A small laboratory cell needs a closure that keeps solvents in when the cell is turned over. It is pushed in and pulled or twisted out by hand, many times.

It seats in a ground quartz socket. From the socket's top face, the bore is 9.30 mm across and tapers 1:15 on the diameter down to 8.97 mm at 5 mm depth, where it opens into free space. The upper edge has a 0.5 mm lead-in and the lower one a 0.2 mm break. The closure may reach 15 mm above the top face and 15 mm across.

Closing may take 20 N at most. After a 15 N push it should need a pull of 2 to 15 N to come out. The socket's size scatters by about 0.03 mm. Ethanol, acetone, bleach and acids touch it. It is autoclaved at 121 °C with the cell open; closed, the cell is used near room temperature, and the closure is reseated after cooling. Make 3,000 a year, with no money for a mould.

PTFE resists all the liquids named, stands the autoclave's heat and is soft enough to fill the grain of the ground socket. It is turned from rod, as there is no mould.

The plug follows the 1:15 taper, 0.01 mm larger than the socket, so it travels 0.15 mm from first touch to home. With friction of 0.048 to 0.112 against a slope of 0.033, a 15 N push holds with 2.7 to 8.1 N. That is at a steady temperature: the plug shrinks by about 0.0011 mm per kelvin, but several times faster between about 25 and 18 °C, where PTFE changes its crystal form and the plug loses 0.03 mm or more across. Cooling by some 9 K, or by only about 2 K in that band, takes up the 0.01 mm and it must be pushed home again. It reaches 5 mm into the socket, has a 0.5 mm tip chamfer to find the bore, and touches over 4 mm.

Nothing but the wedge may stop it. A scatter of 0.03 mm moves the seat by 0.03 × 15 = 0.45 mm, so the head is set 4 mm above the socket's top face, and the cone runs on about 1 mm above that face.

The head is 13 mm across and 3.5 mm thick, with edges rounded to 1.2 mm for the fingers. Under it a 7.5 mm waist leaves a 2.75 mm overhang to pull on. The waist's 1 mm radii suit a round-nosed tool.

CAD program (CadQuery, mm):

```python
"""Stopper. Disc head, waist and the tapered plug that seals in the socket."""

import cadquery as cq

BLOCK_H = 5
SOCKET_D = 9.3  # at the top face
TAPER = 1 / 15  # on the diameter; slender, so that PTFE locks in it at a friction as low as 0.04
HEAD_D = 13
HEAD_TOP = 7.5
HEAD_T = 3.5
HEAD_R = 1.2
WAIST_D = 7.5
WAIST_R = 1
SHOULDER_Z = 1.5
SHOULDER_H = 1
SHOULDER_R = 1
PLUG_L = BLOCK_H
TIP_CHAMFER = 0.5
SQUEEZE = 0.01  # on the diameter at a push of 15 N; scatter only moves the seat along the taper


def socket_r(z):
    """Radius of the socket's cone at z above the socket's top face."""
    return (SOCKET_D + TAPER * z) / 2


def plug_r(z):
    return socket_r(z) + SQUEEZE / 2


def stopper_section():
    """Half section of the stopper: x is the radius, y the height."""
    under_head = HEAD_TOP - HEAD_T
    head = [(HEAD_D / 2, HEAD_TOP), (HEAD_D / 2, under_head)]
    waist = [(WAIST_D / 2, under_head), (WAIST_D / 2, SHOULDER_Z + SHOULDER_H)]
    shoulder = [(plug_r(SHOULDER_Z), SHOULDER_Z)]
    tip = [(plug_r(TIP_CHAMFER - PLUG_L), TIP_CHAMFER - PLUG_L), (plug_r(-PLUG_L) - TIP_CHAMFER, -PLUG_L)]
    points = [(0, HEAD_TOP), *head, *waist, *shoulder, *tip, (0, -PLUG_L)]
    return cq.Workplane("XZ").polyline(points).close()


def rim_edges(body, radius):
    """Circular edges of the given radius."""
    return body.edges("%CIRCLE").filter(lambda e: abs(e.radius() - radius) < 1e-5)


stopper = stopper_section().revolve(360, (0, 0, 0), (0, 1, 0))
stopper = rim_edges(stopper, HEAD_D / 2).fillet(HEAD_R)
stopper = rim_edges(stopper, WAIST_D / 2).fillet(WAIST_R)
stopper = rim_edges(stopper, plug_r(SHOULDER_Z)).fillet(SHOULDER_R)

result = stopper
```
